Four legs carry the heated stainless chamber of a laboratory oven above its cool wiring bay.

- Top: welded to the chamber's flat floor, which reaches 300 °C.
- Bottom: stands on sheet metal 50 mm below that floor. An M6 bolt comes up from beneath and reaches 10.3 mm into the leg, on its axis.
- The sheet's holes are 10 mm, so that the chamber can grow; the leg's end must cover them.
- Load on each leg: 200 N down, and 100 N sideways when the oven is moved.
- Heat led down: no more than 15 W a leg with 200 K between its ends.
- Glass wool surrounds the leg.

1,600 are needed a year.

The leg should be strong enough and otherwise as poor a conductor as possible. Stainless 304 suits both, and it welds to the chamber without a change of alloy. I turn it from 16 mm bar, 50 mm long.

At that size it leads 0.016 W/mmK × 201 mm² × 200 K / 50 mm = 13 W. The sideways push bends it at the weld with 100 × 50 / 402 = 12 MPa, so strength doesn't set the diameter. The lower end does: 16 mm, less its chamfer, covers the 10 mm hole with 2.5 mm to spare all round when centred, and still with 0.5 mm when the bolt has moved 2 mm to the hole's edge. It also leaves 5 mm of metal round the M6 thread.

The thread is 14 mm deep, with the drill going further for the tap's run-out, so the bolt never bottoms. A 0.5 mm chamfer breaks the lower edge. The upper end stays square for its fillet weld.

The part in FreeCAD (millimetres):

```python
"""Leg, drawn upside down: its threaded lower end lies on z = 0, and the end that is welded to the chamber at z = -50."""

import FreeCAD as App
import Part
from FreeCAD import Vector

PITCH = {3: 0.5, 4: 0.7, 5: 0.8, 6: 1, 8: 1.25}
EDGE, POINT = 0.5, 0.6  # chamfer of turned ends, and the height of a drill's point over its radius
LEG_D = 16
LEG_H = 50
LEG_THREAD = 14


def tapped(d, depth, pitch=None):
    """The room of a blind tapped hole that runs down from z = 0, with its run-out and drill point."""
    pitch = pitch or PITCH[d]
    core, floor = round(d - pitch, 1) / 2, -depth - 3 * pitch
    thread = Part.makeCylinder(d / 2, depth, Vector(0, 0, -depth))
    run_out = Part.makeCylinder(core, 3 * pitch, Vector(0, 0, floor))
    point = Part.makeCone(0, core, POINT * core, Vector(0, 0, floor - POINT * core))
    return thread.multiFuse([run_out, point]).removeSplitter()


leg = Part.makeCylinder(LEG_D / 2, LEG_H, Vector(0, 0, -LEG_H))
leg = leg.makeChamfer(EDGE, [e for e in leg.Edges if e.CenterOfMass.z > -EDGE])
leg = leg.cut(tapped(6, LEG_THREAD))

result = leg
Part.show(result)
```
